A robot's head is closed behind its face by a white, smooth cover, split into a left and a right half. This is the left one; 100 a year.

Datum: the neck's turning axis at the height of the nod axis; x forward, y left, z up.
- The halves meet at y = 0, the face shell at x = 52.
- Inside, a bracket and lamp board reach y = 76.
- An opal crescent lens, 2 mm thick, sits nearly flush in the ear at y ≈ 90, lit from behind. Its outline is a 53 mm radius round (x, z) = (−10, 85), less a 44 mm radius 19 mm farther forward.
- Microphones lie under the crown at x = 22 to 50; a patch covers x = 6 to 76 there.
- The head nods ±20° over a neck 50 mm across.
- M3 screws with 5.7 mm heads enter from the side at x = 40, z = 137, and from behind at y = 12, z = 88. The heads pass through the cover and seat in blocks glued inside it, at y = 74 and x = −93.5.
- Keep the whole head under 210 mm wide.

The head is widest near x = 0 and carries an ear disc on each side, while the opening toward the face at x = 52 is narrower. A cover formed in one piece could not leave its tool. Split at the middle plane, each half lifts off sideways. I vacuum-form it from 6 mm ABS sheet, trim it on a router and paint it; a simple forming tool suits 100 a year. The tool runs on past x = 52 in the round of the face, and that part of the sheet is trimmed off. Such a half head has about 1.9 times the area of its outline (some 84,000 over 45,000 mm²), so the sheet thins to some 3.2 mm on average; a 3 mm sheet would end at 1.6 mm. A tool that ended in a wall at x = 52 would thin the 6 mm to about 2.6 mm. The ear needs its full 3 mm for the pocket, so its wall is to be measured on the first half formed.

The ear is a raised round, flat at y = 90, with a low domed disc that reaches 93. Into the flat the router cuts a crescent pocket 1.5 mm deep, with 0.4 mm of play round the lens. The opening inside it is smaller and leaves a ledge about 3.4 mm wide. The lens is glued on this and stands 0.5 mm proud.

Edges stop 0.2 mm short of the face joint and 0.05 mm short of the other half, to leave room for a gap and for glue. Openings for neck and microphones and two 6.5 mm screw holes are routed in the same trimming.

CAD program (FreeCAD, mm):

```python
"""Cranium left. Z counts from the floor; the brief's datum lies at z = 1460."""

import math
import FreeCAD as App
import Part
from FreeCAD import Vector

FORMED_WALL = 3
SEAM = 0.4
GLUE_GAP = 0.1
HEAD = [(1404, 42, 66, 13, 2, 2, 54), (1408, 19, 82, 34, 2, 2.2, 52), (1417, -6, 92, 53, 2, 2.4, 48), (1434, -35, 100, 68, 2, 2.5, 42), (1462, -72, 108, 79, 2.1, 2.5, 30),
        (1500, -106, 114, 85, 2.3, 2.5, 15), (1545, -118, 116, 88, 2.4, 2.5, 5), (1590, -106, 107, 88, 2.4, 2.5), (1621, -84, 85, 79, 2.3, 2.5, -4), (1642, -59, 52, 56, 2.2, 2.3, -7),
        (1653, -34, 18, 27, 2, 2, -9), (1656, -18, -2, 8, 2, 2, -10)]
FACE_SPLIT = 52
EAR_X, EAR_Z, EAR_R, EAR_Y = -10, 1545, 59, 90
HEAD_SCREW = (40, 1597)
NAPE_SCREWS = ((-12, 12), 1548)


def even(rows, count):
    """Rows at even steps, on curves through the given ones that never overshoot."""
    rows = [(*r, 0)[:7] for r in rows]
    steps = [math.hypot(b[0] - a[0], max(abs(v - u) for u, v in zip(a[1:4], b[1:4]))) for a, b in zip(rows, rows[1:])]
    rates = [[(v - u) / h for u, v in zip(a, b)] for a, b, h in zip(rows, rows[1:], steps)]
    slopes = [rates[0], *([2 * p * q / (p + q) if p * q > 0 else 0 for p, q in zip(a, b)] for a, b in zip(rates, rates[1:])), rates[-1]]
    for i in range(count):
        s, k = i * sum(steps) / (count - 1), 0
        while k < len(steps) - 1 and s > steps[k]:
            s, k = s - steps[k], k + 1
        t, h = s / steps[k], steps[k]
        yield [(1 + 2 * t) * (1 - t) ** 2 * a + t * (1 - t) ** 2 * h * p + t * t * (3 - 2 * t) * b + t * t * (t - 1) * h * q
               for a, b, p, q in zip(rows[k], rows[k + 1], slopes[k], slopes[k + 1])]


def section(row, around):
    """The points of one row's outline, starting at the back."""
    z, back, front, half, n_back, n_front, widest = row
    for k in range(around):
        c, s = -math.cos(2 * math.pi * k / around), -math.sin(2 * math.pi * k / around)
        n, depth = (n_front, front - widest) if c > 0 else (n_back, widest - back)
        r = (abs(c) ** n + abs(s) ** n) ** (-1 / n)
        yield Vector(widest + depth * r * c, half * r * s, z)


def head_body(wall=0.0, count=26, around=24):
    """A smooth solid through the rows of HEAD. With wall: the room inside it."""
    rings = [list(section(row, around)) for row in even(HEAD, count)]
    if wall:
        def normal(i, k):
            along = rings[i][(k + 1) % around] - rings[i][k - 1]
            up = rings[min(i + 1, count - 1)][k] - rings[max(i - 1, 0)][k]
            return along.cross(up).normalize()

        rings = [[p - normal(i, k) * wall for k, p in enumerate(ring)] for i, ring in enumerate(rings)]
        for end in (0, -1):
            z = sum(p.z for p in rings[end]) / around
            rings[end] = [Vector(p.x, p.y, z) for p in rings[end]]
    wires = []
    for ring in rings:
        curve = Part.BSplineCurve()
        curve.interpolate(Points=ring, PeriodicFlag=True, Parameters=[float(k) for k in range(around + 1)])
        wires.append(Part.Wire([curve.toShape()]))
    return Part.makeLoft(wires, True, False, False, 8)


X, Y, Z = Vector(1, 0, 0), Vector(0, 1, 0), Vector(0, 0, 1)


def pair(half, middle=0):
    return middle - half, middle + half


def prism(face, way, start, end):
    return face.translated(way * start).extrude(way * (end - start))


def outline(corners):
    """A polygon through (x, y) or (x, y, corner radius)."""
    points, arcs = [Vector(c[0], c[1], 0) for c in corners], []
    for a, p, b, (_, _, *r) in zip(points[-1:] + points, points, points[1:] + points[:1], corners):
        if not r:
            arcs.append([p])
            continue
        u, v = (a - p).normalize(), (b - p).normalize()
        half = u.getAngle(v) / 2
        middle = (u + v).normalize()
        arcs.append([p + u * (r[0] / math.tan(half)), p + middle * (r[0] * (1 / math.sin(half) - 1)), p + v * (r[0] / math.tan(half))])
    edges = []
    for a, b in zip(arcs, arcs[1:] + arcs[:1]):
        if len(a) > 1:
            edges.append(Part.Arc(*a).toShape())
        edges.append(Part.LineSegment(a[-1], b[0]).toShape())
    return Part.Face(Part.Wire(edges))


def oblong(xs, ys, r):
    return outline([(xs[0], ys[0], r), (xs[1], ys[0], r), (xs[1], ys[1], r), (xs[0], ys[1], r)])


def crescent(inset=0.0, tip=3.5):
    """The ear's crescent with round tips, upright in the XZ plane."""
    outer, inner, shift = 53 - inset, 44 + inset, 19
    to_outer, to_inner = outer - tip, inner + tip
    x = (to_outer ** 2 - to_inner ** 2 + shift ** 2) / (2 * shift)
    centre, hollow = Vector(x, 0, math.sqrt(to_outer ** 2 - x ** 2)), Vector(shift, 0, 0)
    a = centre * (outer / to_outer)
    b = hollow + (centre - hollow) * (inner / to_inner)
    m = centre + ((a - centre) + (b - centre)).normalize() * tip
    a2, b2, m2 = [Vector(p.x, 0, -p.z) for p in (a, b, m)]
    arcs = [(a2, Vector(-outer, 0, 0), a), (a, m, b), (b, Vector(shift - inner, 0, 0), b2), (b2, m2, a2)]
    face = Part.Face(Part.Wire([Part.Arc(*arc).toShape() for arc in arcs]))
    return face.translated(Vector(EAR_X, 0, EAR_Z))


def neck_opening():
    return oblong((-52, 63), pair(36), 30)


def microphone_opening():
    return oblong((24, 62), pair(17), 6)


def cranium_form(wall=0.0):
    origin, top = Vector(EAR_X, 0, EAR_Z), EAR_Y - wall
    ear = outline([(0, 55), (EAR_R + 6 - wall, 55), (EAR_R - 2 - 0.8 * wall, top, 5 - wall), (0, top)])
    ear = ear.translated(origin).revolve(origin, Y, 360)
    # The seam of the ear lies up and forward, where the head covers its flank
    ear = ear.rotated(origin, Y, -60)
    middle = origin + X * 12
    dome = outline([(0, top - 1), (33, top - 1), (33, top), (16, top + 3, 60), (0, top + 3)])
    dome = dome.translated(middle).revolve(middle, Y, 360)
    return head_body(wall).fuse(ear).fuse(dome)


p = cranium_form().cut(cranium_form(FORMED_WALL))
p = p.common(Part.makeBox(FACE_SPLIT - SEAM / 2 + 200, 200 - GLUE_GAP / 2, 400, Vector(-200, GLUE_GAP / 2, 1300)))
p = p.cut(prism(microphone_opening(), Z, 1618, 1670))
p = p.cut(prism(neck_opening(), Z, 1390, 1460))
p = p.cut(prism(crescent(-0.4, 3.9), Y, EAR_Y - 1.5, 100))
p = p.cut(prism(crescent(3), Y, 60, 100))
p = p.cut(Part.makeCylinder(6.5 / 2, 16, Vector(HEAD_SCREW[0], 90, HEAD_SCREW[1]), -Y))
p = p.cut(Part.makeCylinder(6.5 / 2, 10, Vector(-120, NAPE_SCREWS[0][1], NAPE_SCREWS[1]), X))

result = p.removeSplitter()
Part.show(result)
```
